One high-voltage coil is wound in two halves, one round the other, and together they give off about 670 W. Design what keeps the halves apart and lets oil rise between them.

The inner half's outside measures 236 x 278 mm with corners of 98 mm radius. The outer half's inside is 246 x 288 mm with corners of 103 mm, about the same centre. The space is 452 mm high, open to the oil at top and bottom.

The outer half is wound directly over your part, under tension, so it must not collapse, and the wire needs support at short intervals. Oil should wash both halves. The whole coil is then dried in an oven and stays in oil at up to 100 °C. Yearly need: 1,200.

Plain sticks would space the halves too, but each would have to be placed and held during winding. A single corrugated pressboard sheet wraps round the inner half in one go and insulates as well.

The board is 1 mm thick and waves across the full 5 mm gap. Each flute is thus up to 4 mm deep, open alternately to the inner and the outer half, so oil washes both. Thirty waves round a line of about 860 mm give a crest about every 29 mm on each side, so the wire spans some 26 mm without support. The crests are flattened to about 3.5 mm, so that they do not cut into the winding.

The duct runs the full 452 mm, with the flutes upright, as the warm oil has to rise through them unhindered.

CAD program (CadQuery, mm):

```python
"""HV duct. The origin lies at its foot, 5 mm in front (-Y) of the two halves' common centre."""

import math

import cadquery as cq

WINDOW_H = 490
COIL_CORNER_X, COIL_CORNER_Y = 20, 36
HV_DUCT_R = (98, 103)
PLATE_T = 10
YOKE_GAP = 6
SPACER = (64, 10, 6)
COIL_H = WINDOW_H - YOKE_GAP - 2 * (PLATE_T + SPACER[2])
DUCT_WAVES, DUCT_T, DUCT_CREST = 30, 1, 0.12
BAR_T = 5


def coil_point(radius, bars, part, rise):
    """A point at a part of the way round a coil's outline, moved outward by rise.

    The outline is longer at the back by the lead bars that lie inside it. The way
    starts at the front end of the right side and runs counterclockwise.
    """
    x, front, back = COIL_CORNER_X, -COIL_CORNER_Y, COIL_CORNER_Y + bars * BAR_T
    centres = [(x, front), (x, back), (-x, back), (-x, front)]
    way = part * (4 * x + 2 * (back - front) + 2 * math.pi * radius)
    for side in range(4):
        (x0, y0), (x1, y1) = centres[side], centres[(side + 1) % 4]
        angle = side * math.pi / 2
        straight = math.hypot(x1 - x0, y1 - y0)
        if way <= straight:
            x1, y1 = x0 + (x1 - x0) * way / straight, y0 + (y1 - y0) * way / straight
            break
        way -= straight
        if way <= radius * math.pi / 2:
            angle += way / radius
            break
        way -= radius * math.pi / 2
    return x1 + (radius + rise) * math.cos(angle), y1 + (radius + rise) * math.sin(angle)


radii = HV_DUCT_R

depth = radii[1] - radii[0]
inner, outer = [], []
for wave in range(DUCT_WAVES):
    for part, rise in ((0, 0), (DUCT_CREST, 0), (0.5, depth - DUCT_T), (0.5 + DUCT_CREST, depth - DUCT_T)):
        inner.append(coil_point(radii[0], 2, (wave + part) / DUCT_WAVES, rise))
        outer.append(coil_point(radii[0], 2, (wave + part) / DUCT_WAVES, rise + DUCT_T))

result = (
    cq.Workplane("XY")
    .polyline(outer).close()
    .polyline(inner).close()
    .extrude(COIL_H)
)
```
